A roof lidar on an outdoor patrol robot, 120 a year, needs a cover that throws rain clear of its window, yet pulls off by hand, because the hood has to lift over the lidar for service. The lidar's top is a flat-ended cylinder of 103 mm, whose uppermost 18 mm above the window are free to grip; beams leave from the axis, 39 mm below the top, and rise by up to 15°. The lidar's foot already uses an O-ring of 102 × 2 mm.

No screws: the cap is pushed on and held by the squeezed O-ring. Its seat is 103.6 mm across and 6 deep. A groove of 106 mm inside it leaves the 2 mm cord only 1.5 mm, a squeeze of a quarter, which grips, and whose friction still gives way to a pull. But the ring also shuts in the air over the lidar's flat top: without a vent, suction could hold the cap with up to some 800 N (0.1 N/mm² on 8330 mm²), far too much for a hand, and when it is pushed on, the trapped air would lift it again. So the seat's wall has an upright notch 2 wide, from the lower edge up to the seat's ceiling and out to a radius of 54, which is 1 deeper than the groove, and air passes behind the ring.

At 140 mm across, the cap overhangs the lidar by 18.5 all round, so drips fall well away from the window. Its lower edge is bevelled by 3. Seen from the beams' source that edge lies 26° up, clear of the 15° needed.

The top is slightly domed, 3 mm over its middle, and then slopes down to the rim, so water runs off. The whole cap is 18 mm high.

PETG, printed and painted, stands the weather and needs no tool for so few. The thick body is printed with a quarter infill to keep it light; the seat needs support.

The model, in CadQuery:

```python
"""Lidar cap. An O-ring holds it on the lidar; it pulls off by hand, and frees the hood."""

import cadquery as cq

LIDAR_D = 103
LIDAR_Z = (484, 568)
RING_GAP = 1.5
CAP_D, CAP_Z = 140, (562, 580)
VENT_R, VENT_WIDTH = 54, 2  # a notch in the seat's wall, 1 deeper than the ring's groove

height, seat = CAP_Z[1] - CAP_Z[0], LIDAR_Z[1] - CAP_Z[0]
section = (
    cq.Workplane("XZ")
    .polyline([(0, height), (0, seat), (LIDAR_D / 2 + 0.3, seat), (LIDAR_D / 2 + 0.3, 0), (CAP_D / 2 - 3, 0), (CAP_D / 2, 3), (CAP_D / 2, 6), (CAP_D / 2 - 17, height - 3)])
    .radiusArc((0, height), -470)
    .close()
    .val()
)
section = section.fillet2D(3, [v for v in section.Vertices() if v.X > LIDAR_D / 2 + 1 and v.Z > 5])
cap = cq.Workplane("XZ").add(section).toPending().revolve(360, (0, 0, 0), (0, 1, 0))

# the ring's groove
groove = cq.Workplane("XY", origin=(0, 0, seat / 2 - 1.35)).circle(LIDAR_D / 2 + RING_GAP).extrude(2.7)
cap = cap.cut(groove)

# the vent: air passes behind the ring
vent = cq.Workplane("XY", origin=(-VENT_R, 0, 0)).box(5, VENT_WIDTH, seat, centered=(False, True, False))
cap = cap.cut(vent)

result = cap
```
